- The signal head on a driverless truck's mast has a lower and an upper shell. This part closes the gap between them and lets light out.
- Gap: from 1,844 to 1,881 mm above the floor. Both shells have 3 mm walls.
- The shells' rims follow a rhombus centred on the head, with corners at (±151, 0), rounded to 130 mm, and (0, ±430), rounded to 48 mm. The outside should run flush with them.
- Two LED strips, 6 mm thick and 14 mm high, amber and blue, lie against its inner face round the two long ends. They start 50 mm from the unrounded middle corners.
- The upper shell stands on its own posts, so there's no load beyond knocks.
- It should look dark when the lights are off.
- Loading docks, damp and dusty; 150 a year.

Light must pass, and a knock from a door frame mustn't crack the part, so I choose smoked polycarbonate. It looks black until a strip behind it lights. At 3 mm it matches the shells' walls.

All its walls are upright, so a flat strip bent at four corners will do, with no mould. The bends are the rims' own radii, 130 and 48 mm. They are formed warm, since 3 mm sheet bent cold to such radii would spring back.

The band is 36.7 mm high. That leaves 0.15 mm at each rim, so the upper shell rests on its posts and doesn't squeeze the band. It is glued to the lower shell, and the LED strips are bonded to its inner face so that they shine straight outward.

The ends meet with a 0.4 mm gap halfway along one straight side. A bend there would be harder to close, and the LED strip behind it bridges the joint.

The part in CadQuery (millimetres):

```python
"""Light band."""

import cadquery as cq

WELD_GAP = 0.2
SEAM = 0.15
HEAD_Z, HEAD_SHELL_H, HEAD_WALL = (1826, 1899), 18, 3
HEAD_CORNERS = [(151, 0, 130), (0, 430, 48), (-151, 0, 130), (0, -430, 48)]

LOWER_RIM, UPPER_RIM = HEAD_Z[0] + HEAD_SHELL_H, HEAD_Z[1] - HEAD_SHELL_H

band = (
    cq.Workplane("XY", origin=(0, 0, LOWER_RIM + SEAM))
    .polyline([p[:2] for p in HEAD_CORNERS])
    .close()
    .extrude(UPPER_RIM - LOWER_RIM - 2 * SEAM)
    .edges("|Z and (>X or <X)")
    .fillet(HEAD_CORNERS[0][2])
    .edges("|Z and (>Y or <Y)")
    .fillet(HEAD_CORNERS[1][2])
    .faces("|Z")
    .shell(-HEAD_WALL)
)

a, b = cq.Vector(*HEAD_CORNERS[0][:2]), cq.Vector(*HEAD_CORNERS[1][:2])
seam = (a + b) * 0.5
gap = (
    cq.Workplane(cq.Plane(origin=(seam.x, seam.y, LOWER_RIM), xDir=b - a, normal=(0, 0, 1)))
    .rect(2 * WELD_GAP, 4 * HEAD_WALL)
    .extrude(UPPER_RIM - LOWER_RIM)
)

result = band.cut(gap)
```
